This housing closes the top of a screw jack's gear case and holds the upper bearing, which takes the jack's full 147 kN when it pulls. Heights are from the joint face. Below are a 126 mm register, 6 mm deep, and six M12 tapped holes on a 160 mm circle. The bearing cup is 110 mm across and 26.5 mm wide, with its back at 149; its cage needs a 96 x 6 mm space behind. Rotating parts sweep 111 mm up to height 95. A 109.4 mm land turns from 103 to 115, and its groove at 109 needs grease from an M10 x 1 nipple. A 50 mm screw passes out at the top. At 180, a 68/51 mm stop ring may land with 294 kN. Below that landing a rubber sleeve clamps on, 74 mm in bore and 16 long, with a 0.5 x 4 mm rib at 172.5. Fitters must be able to part the joint. The air is gritty; 300 a year.

A deep bell with a flange suits ductile iron, sand cast upright round one core, austempered and then turned. The room inside is 115 mm, 2 mm clear of the sweep, and the outside is 135 mm. That leaves a 10 mm wall, pulled with 147,000 / 3,927 mm² = 37 MPa.

The bearing seat is closed at the top, so its shoulder takes the pull directly. The neck's 56 mm bore clears the screw and admits the boring bar that cuts the seat behind it. The neck is 74 mm outside, grooved for the rib; its top face is the landing, to be tested at 294 kN. The roof under the neck is only 9 mm thick, as the cage's space below and the sleeve above leave it little more: that load shears it with 294,000 / (π x 74 x 9) = 141 MPa, while common 400 grade iron yields at 250 MPa, or about 144 MPa in shear. It also bends the 11 mm wide ring between the neck and the edge of the cage's space. Taken as a strip held at both edges, that ring sees 6 x 294,000 / (π x 74) x 11 / 2 / 9² = 515 MPa, and even EN-GJS-700-2 yields at 420 MPa. So the casting is of austempered iron, EN-GJS-900-8, which yields at 600 MPa. At about 300 HB it needs carbide tools.

The flange is 180 x 15 mm; each of six screws carries 24.5 kN. A 125.95 mm spigot, 5 mm long, centres it. Two M8 tapped holes between the screws, drawn plain at 8 mm, take jacking screws. The nipple's hole enters at height 109, where the wall is 12.5 mm thick, and a 4 mm way leads on to the groove.

CAD program (build123d, mm):

```python
"""Nut housing, of austempered ductile iron EN-GJS-900-8 for the landing on its neck."""

import math
from build123d import *

PLAY = 0.05  # clearance of a spigot in its register
EDGE = 1  # lead-in chamfers
DRILL_POINT = 140
MAIN_D = 110
MAIN_T = 34
HOUSING_Z, HOUSING_D, HOUSING_H = 120, 135, 164
FLANGE_D, FLANGE_T, ROOT_FILLET = 180, 15, 2
BEVEL_H, BEVEL_D = 17, 114
NECK_D, NECK_H = 74, 16
NECK_BORE = 56  # admits the bar that cuts the bearing's seat behind it
SPIGOT_D, SPIGOT_H = 126, 5
ROOM_D = 115  # clears the rotating parts
BOLT_CIRCLE = 160
BOLTS = 6
BOLT_HOLE = 13.5
JACKING_D, JACKING_ANGLE = 8, 150
HOUSING_NIPPLE_ANGLE, NIPPLE_TAPPED, NIPPLE_DRILLED, NIPPLE_WAY = -30, 7, 9, 4  # the nipple feeds the groove round the nut
SEAT_Z, CONE_RELIEF_D, CONE_RELIEF_H = 10, 96, 6  # room for a main bearing's cage, to DIN 5418
GREASE_D, GREASE_PITCH = 10, 1  # DIN 71412 nipple
WHEEL_Z = SEAT_Z + MAIN_T
HUB_FLOOR = 61
NUT_Z = WHEEL_Z + HUB_FLOOR
NUT_L = 130
LAND_W = 12
GREASE_Z = NUT_L - LAND_W / 2
SKIN = 1
RIB_H, RIB_W = 0.5, 4  # the band squeezes a rib of the cuff into a groove
NECK_RIB_Z = NECK_H / 2 + 0.5
BELOW = (Align.CENTER, Align.CENTER, Align.MAX)
ABOVE = (Align.CENTER, Align.CENTER, Align.MIN)


def half_section(points):
    """A turned piece's half section through (diameter, z) points."""
    with BuildSketch(Plane.XZ) as section:
        with BuildLine():
            Polyline([(d / 2, z) for d, z in points], close=True)
        make_face()
    return section.sketch


def tapped_hole(d, pitch, tapped, drilled):
    """A blind tapped hole, down from z = 0, with its drill's point."""
    core = round(d - pitch + 0.01, 1)
    point = core / 2 / math.tan(math.radians(DRILL_POINT / 2))
    with BuildPart() as hole:
        revolve(half_section([(0, 0), (d, 0), (d, -tapped), (core, -tapped), (core, -drilled), (0, -drilled - point)]), Axis.Z)
    return hole.part


def cuff_rib(d, z):
    """The rib inside a cuff of that diameter, and so the groove that takes it."""
    with BuildPart() as rib, Locations((0, 0, z)):
        Cylinder((d + SKIN) / 2, RIB_W)
        Cylinder(d / 2 - RIB_H, RIB_W, mode=Mode.SUBTRACT)
    return rib.part


CUP_FLOOR = NUT_Z + NUT_L + MAIN_T - HOUSING_Z
ROOM_TOP = CUP_FLOOR - MAIN_T - LAND_W - 2  # the bearing's seat runs on past the nut's land
HOUSING_TOP = HOUSING_H + NECK_H
HOUSING_INSIDE = [(ROOM_D + 2 * EDGE, -SPIGOT_H), (ROOM_D, EDGE - SPIGOT_H), (ROOM_D, ROOM_TOP - 1.5), (MAIN_D + 2 * EDGE, ROOM_TOP), (MAIN_D, ROOM_TOP + EDGE), (MAIN_D, CUP_FLOOR),
                  (CONE_RELIEF_D, CUP_FLOOR), (CONE_RELIEF_D, CUP_FLOOR + CONE_RELIEF_H), (NECK_BORE, CUP_FLOOR + CONE_RELIEF_H), (NECK_BORE, HOUSING_TOP - EDGE), (NECK_BORE + 2 * EDGE, HOUSING_TOP)]
HOUSING_OUTSIDE = [(NECK_D - 2 * EDGE, HOUSING_TOP), (NECK_D, HOUSING_TOP - EDGE), (NECK_D, HOUSING_H), (BEVEL_D, HOUSING_H), (HOUSING_D, HOUSING_H - BEVEL_H),
                   (HOUSING_D, FLANGE_T), (FLANGE_D - EDGE, FLANGE_T), (FLANGE_D, FLANGE_T - EDGE / 2)]
HOUSING_SPIGOT = [(SPIGOT_D - PLAY - 2 * EDGE, -SPIGOT_H), (SPIGOT_D - PLAY, EDGE - SPIGOT_H), (SPIGOT_D - PLAY, 0), (FLANGE_D - EDGE, 0), (FLANGE_D, EDGE / 2)]
HOUSING_NIPPLE = Rot(0, 0, HOUSING_NIPPLE_ANGLE) * Pos(HOUSING_D / 2, 0, NUT_Z + GREASE_Z - HOUSING_Z) * Rot(0, 90, 0)

with BuildPart() as housing:
    revolve(half_section(HOUSING_INSIDE + HOUSING_OUTSIDE + HOUSING_SPIGOT[::-1]), Axis.Z)
    fillet(housing.edges().filter_by(GeomType.CIRCLE).filter_by_position(Axis.Z, FLANGE_T, FLANGE_T).sort_by(SortBy.RADIUS)[0], ROOT_FILLET)
    add(cuff_rib(NECK_D, HOUSING_H + NECK_RIB_Z), mode=Mode.SUBTRACT)
    with PolarLocations(BOLT_CIRCLE / 2, BOLTS):
        Cylinder(BOLT_HOLE / 2, FLANGE_T, align=ABOVE, mode=Mode.SUBTRACT)
    with PolarLocations(BOLT_CIRCLE / 2, 2, JACKING_ANGLE):
        Cylinder(JACKING_D / 2, FLANGE_T, align=ABOVE, mode=Mode.SUBTRACT)
    with Locations(HOUSING_NIPPLE):
        add(tapped_hole(GREASE_D, GREASE_PITCH, NIPPLE_TAPPED, NIPPLE_DRILLED), mode=Mode.SUBTRACT)
        Cylinder(NIPPLE_WAY / 2, HOUSING_D / 4, align=BELOW, mode=Mode.SUBTRACT)

result = housing.part
```
